The robot builder pushes this piece on to a servo motor's shaft, then slides motor and gear together, blind, into the rear of a reducer. Heights are from the reducer's rear face; the output face is at 84.

- Motor shaft: 19 mm, 6 mm key, its end no higher than 17 mm. An M6 draw screw through the gear, with a coupling nut at the shaft's end, holds it. The screw's head must stay below the output face.
- A 35 mm shaft seal in the motor flange runs on it behind the rear face, and has to pass over the gear's teeth.
- It drives three 32-tooth gears at heights 68 to 76: module 1.75, 20 degrees, profile shift -0.3, centres 42 mm from the axis.
- On the way it passes a 38 mm bore and, between heights 24 and 46, 40 mm holes that orbit by 1.5 mm.
- Ratio to those gears: 2 to 1.
- 12.9 N m at 1,215 r/min, five times that for a moment.

We need 8,000 a year, with teeth that are not ground after hardening.

Two to one against 32 teeth gives 16. At that number a standard tooth is slightly undercut, so the profile is shifted by +0.3. The tips measure 32.55 mm, which lets the 35 mm seal slide over them on to its track.

The piece is turned and bored from 16MnCr5 bar. Carburising gives hard teeth and a hard track, and the track is ground in one holding with the motor bore so that the seal runs true.

In front of the track the body is 34 mm, which leaves 1.5 mm to the orbiting holes. A 24 mm neck behind the teeth lies just below their roots, so the hob can run out. The teeth reach from height 65 to 78 and cover the mating gears with room to spare at both ends.

The keyway is slotted, as a broach cannot pass through the narrow bore beyond, and it ends in a 26 mm relief. The keyway's corners lie 12.66 mm from the axis, so in a 25 mm relief the slotting tool would run 0.16 mm into the wall. At 26 mm it runs out 0.34 mm clear, which still leaves 4 mm of wall round the relief. An 11 mm bore beyond it takes a round coupling nut, and a 3 mm counterbore in the front sinks part of the screw's head.

CAD program (CadQuery, mm):

```python
"""Input gear."""

import math
import cadquery as cq

INPUT_TEETH = 16
EDGE = 0.5  # chamfer on machined edges
LEAD_IN = 1  # chamfer on the track's rear end and the teeth's front end
MODULE = 1.75
PRESSURE_ANGLE = 20
SHIFT = 0.3  # plus on the input gear, minus on the spur gears
BACKLASH = 0.04  # off each tooth, as the teeth are hobbed and hardened but not ground
INPUT_Z = (-13, 78)
INPUT_D, INPUT_NECK_D = 34, 24
TRACK_D, TRACK_Z = 35, (3, 5)  # h8, for a DIN 3760 seal that passes over the pinion, and the lead-in for its lip
INPUT_TIP_D = MODULE * (INPUT_TEETH + 2 + 2 * SHIFT)
INPUT_TEETH_Z, INPUT_CONE_Z = 65, (46, 52)  # the neck between them lets the hob run out
MOTOR_D, MOTOR_DEPTH = 19, 30  # H7, for a 19 mm servo motor shaft
KEY_W, KEY_DEPTH = 6, 2.8  # DIN 6885
KEY_RELIEF_D, KEY_RELIEF_W = 26, 5  # clears the keyway's corners, so that the slotting tool runs out
DRAW_HOLE_D, DRAW_BORE_D, DRAW_BORE_DEPTH = 6.6, 11, 51  # for the M6 draw screw and its coupling nut
DRAW_HEAD_D, DRAW_HEAD_DEPTH = 11.5, 3  # its ISO 4762 head and sealing washer stay 2 below the output face


def polar(radius, angle):
    return radius * math.cos(math.radians(angle)), radius * math.sin(math.radians(angle))


def section(*corners):
    """Half section for a revolve, from corners (diameter, z) or (diameter, z, chamfer)."""
    points = [cq.Vector(corner[0] / 2, corner[1]) for corner in corners]
    outline = []
    for k, (corner, point) in enumerate(zip(corners, points)):
        beside = (points[k - 1], points[(k + 1) % len(points)])
        outline += [point + (other - point).normalized() * corner[2] for other in beside] if len(corner) > 2 else [point]
    return cq.Workplane("XZ").polyline([(p.x, p.y) for p in outline]).close()


def flank(module, teeth, shift, tip_d, thinner):
    """One flank of an involute tooth on +x, as (radius, angle) from root to tip."""
    alpha = math.radians(PRESSURE_ANGLE)
    base, root = module * teeth / 2 * math.cos(alpha), module * (teeth / 2 - 1.25 + shift)
    half = (math.pi / 2 + 2 * shift * math.tan(alpha) - thinner / module) / teeth + math.tan(alpha) - alpha
    first, last = (math.sqrt(max(r / base, 1) ** 2 - 1) for r in (root, tip_d / 2))
    rolls = [math.sqrt(first**2 + (last**2 - first**2) * k / 6) for k in range(7)]
    return root, [(base * math.hypot(1, t), math.degrees(half - t + math.atan(t))) for t in rolls]


def gear_outline(module, teeth, shift, tip_d, thinner, z):
    root, side = flank(module, teeth, shift, tip_d, thinner)
    foot, pitch = side[0][1], 360 / teeth
    outline = cq.Workplane("XY", origin=(0, 0, z)).moveTo(*polar(root, -foot))
    for middle in (pitch * k for k in range(teeth)):
        rising = [polar(r, middle - a) for r, a in side]
        falling = [polar(r, middle + a) for r, a in reversed(side)]
        outline = (
            outline.lineTo(*rising[0])
            .spline(rising[1:], includeCurrent=True)
            .threePointArc(polar(tip_d / 2, middle), falling[0])
            .spline(falling[1:], includeCurrent=True)
            .lineTo(*polar(root, middle + foot))
            .threePointArc(polar(root, middle + pitch / 2), polar(root, middle + pitch - foot))
        )
    return outline.close()


rear, front = INPUT_Z
floor, seat, head = rear + MOTOR_DEPTH, rear + DRAW_BORE_DEPTH, front - DRAW_HEAD_DEPTH
body = section(
    (MOTOR_D, rear, EDGE), (TRACK_D, rear, LEAD_IN), (TRACK_D, TRACK_Z[0]), (INPUT_D, TRACK_Z[1]), (INPUT_D, INPUT_CONE_Z[0]), (INPUT_NECK_D, INPUT_CONE_Z[1]),
    (INPUT_NECK_D, INPUT_TEETH_Z), (INPUT_TIP_D, INPUT_TEETH_Z), (INPUT_TIP_D, front, LEAD_IN), (DRAW_HEAD_D, front, EDGE),
    (DRAW_HEAD_D, head), (DRAW_HOLE_D, head), (DRAW_HOLE_D, seat), (DRAW_BORE_D, seat), (DRAW_BORE_D, floor), (KEY_RELIEF_D, floor),
    (KEY_RELIEF_D, floor - KEY_RELIEF_W), (MOTOR_D, floor - KEY_RELIEF_W)
).revolve(360, (0, 0), (0, 1))
teeth = gear_outline(MODULE, INPUT_TEETH, SHIFT, INPUT_TIP_D + 0.2, BACKLASH, INPUT_TEETH_Z).extrude(front - INPUT_TEETH_Z)
gaps = cq.Workplane("XY", origin=(0, 0, INPUT_TEETH_Z)).circle(INPUT_TIP_D).extrude(front - INPUT_TEETH_Z).cut(teeth)
keyway = cq.Workplane("XY", origin=(0, 0, rear)).box(
    MOTOR_D / 2 + KEY_DEPTH, KEY_W, MOTOR_DEPTH - KEY_RELIEF_W, centered=(False, True, False))

result = body.cut(gaps).cut(keyway)
```
